- Locks the sliding stem of a floor lamp at any height, by hand.
- Datum: the stem's axis; the screw lies square to it.
- Stem surface at 9.5 mm. Round it is a brass collar with its bore at 9.6 mm, its outside at 16 mm, and an M6 x 1 thread through the wall.
- A soft plastic tip goes between screw and stem. Its head is 4.6 mm across and 1 mm thick. Its shank is 3.06 mm across and 4 mm long plus a drill-point end, with a 3.2 mm barb from 1.3 to 2.2 mm behind the head.
- The lock holds 123 N along the stem. Friction is 0.15 at the tip and 0.20 at the collar's far wall.
- Hand torque: 1 N·m at most.
- Visible, antique brass look; 400 a year.

Holding 123 N with 0.15 + 0.20 of friction needs 350 N on the tip. On M6 that is about 0.17 x 350 N x 6 mm = 0.36 N·m, well within the limit. A knob 20 mm across turns that into about 18 N at each of two fingers. It is 6 mm thick with R1 edges, and a straight knurl on the rim gives grip.

Knob and thread are turned in one piece from brass C360 bar. The threaded part is 9.5 mm long. With the tip against the stem, the knob stands 4 mm off the collar, so it can't land there before the stem is gripped.

The end has a 3 mm hole, 4 mm deep before its drill point, which holds the shank by a light press. A groove 3.4 mm across and 0.9 mm wide catches the barb, so the tip comes back with the screw.

The part in CadQuery (millimetres):

```python
"""Thumbscrew.

Z is the screw's own axis, with z = 0 at the knob's underside and the tip's end down.
With the tip against the stem, the stem's axis crosses it at z = -20.
The thread is drawn plain, and so is the rim's straight knurl, DIN 82 RAA 0.8.
"""

import math

import cadquery as cq

THUMB_THREAD = (6, 1)
RELIEF_W = 2
RELIEF_CUT = 1.4
LEAD_IN = 0.7
KNOB_D = 20
KNOB_T = 6
KNOB_R = 1
THUMB_L = 9.5
TIP_HOLE = 3
TIP_L = 4
BARB_AT = 1.3
BARB_L = 0.9
BARB_GROOVE = 3.4


def point(d):
    """Length of a 118 degree drill point."""
    return d / 2 / math.tan(math.radians(59))


def drilled(d, depth):
    """A blind hole's cutter, from the origin up to its drill point."""
    return (
        cq.Workplane("XZ")
        .polyline([(0, 0), (d / 2, 0), (d / 2, depth), (0, depth + point(d))])
        .close()
        .revolve(360, (0, 0, 0), (0, 1, 0))
    )


def stud(thread, length):
    """A male thread down from its shoulder at z = 0, with relief and lead-in."""
    d = thread[0]
    relief = cq.Workplane("XY").circle((d - RELIEF_CUT) / 2).extrude(-RELIEF_W)
    return (
        cq.Workplane("XY", origin=(0, 0, -length))
        .circle(d / 2)
        .extrude(length - RELIEF_W)
        .faces("<Z")
        .edges()
        .chamfer(LEAD_IN)
        .union(relief)
    )


screw = (
    cq.Workplane("XY")
    .circle(KNOB_D / 2)
    .extrude(KNOB_T)
    .edges("%CIRCLE")
    .fillet(KNOB_R)
    .union(stud(THUMB_THREAD, THUMB_L))
)
barb_groove = (
    cq.Workplane("XY", origin=(0, 0, BARB_AT - THUMB_L))
    .circle(BARB_GROOVE / 2)
    .extrude(BARB_L)
)
screw = screw.cut(drilled(TIP_HOLE, TIP_L).translate((0, 0, -THUMB_L))).cut(barb_groove)

result = screw
```
